Steering a tracked machine pushes its rollers sideways and spreads the open foot of the side frame. A cross-tie is needed between first roller and idler; the yearly need is 400.

Lengths run forward from the first roller's axle, heights from the floor, widths from the track's middle.
- Walls: inner faces at 70, lower edges 95 high.
- First roller: 130 diameter, 111 high.
- Idler: 280 diameter, 186 high, axle at 214 when furthest back.
- Idler slide: blocks pass over with their feet at 158. The rear ends of two lower guide rails stand at 76, from 141 to 157 high and 55 to 70 out, and want support.
- Track: a stone can lift it until it meets the walls. Its guide horns then reach 117 high, 38 out at the root and 27 at the tip.
- Load: 8.3 kN sideways, entering at 111 high.

Roller and idler leave a gap of little more than a centimetre, so this has to be a flat plate on edge. At 8 mm of S355 it keeps 3 mm to the roller and 2 mm to the idler at its furthest back.

It reaches from 100 to 153 mm high, which leaves 5 mm under the sliding blocks and backs the ends of the guide rails. Its 140 mm width sets the walls apart for welding.

An arch in the lower edge, up to 120 mm high, lets the horns of a lifted track in without touching. Its upper corners have a radius of 8 mm. Above it 33 mm of plate remain. If the tie carried the whole 8.3 kN alone, that section would see about 31 MPa of direct stress and 146 of bending, half the yield stress.

The laser cuts it complete.

CAD program (OpenSCAD, mm):

```openscad
// Nose tie. Joins the walls between first roller and idler, so that both carry the side load of steering.
//
// Drawn lying flat: x runs across from the track's middle, y up from the lower edge, 100 above the floor.
// z = 0 is the middle of the thickness, 72 forward of the first roller's axle.

$fn = 96;

WALL = 8;
CHANNEL_W = 156;
INSIDE_U = CHANNEL_W / 2 - WALL;
TIE_T = 8;
TIE_FOOT = 100;
TIE_TOP = 153;
ARCH_U = [46, 34];
ARCH_R = 8;
TIE_ARCH_Z = 120;

function across_both(points) = concat(
    points,
    [for (i = [len(points) - 1 : -1 : 0]) [-points[i][0], points[i][1]]]
);

// The way for the track's guide horns through a plate's lower edge.
// Its flanks run on below the foot, so that only the top corners are rounded in the plate.
module horn_arch(foot, top) {
    below = 2 * ARCH_R;
    splay = (ARCH_U[0] - ARCH_U[1]) / (top - foot);
    offset(r = ARCH_R)
        offset(delta = -ARCH_R)
            polygon(across_both([
                [ARCH_U[0] + below * splay, foot - below],
                [ARCH_U[1], top]
            ]));
}

module tie() {
    linear_extrude(height = TIE_T, center = true)
        difference() {
            translate([-INSIDE_U, 0])
                square([2 * INSIDE_U, TIE_TOP - TIE_FOOT]);
            horn_arch(0, TIE_ARCH_Z - TIE_FOOT);
        }
}

tie();
```
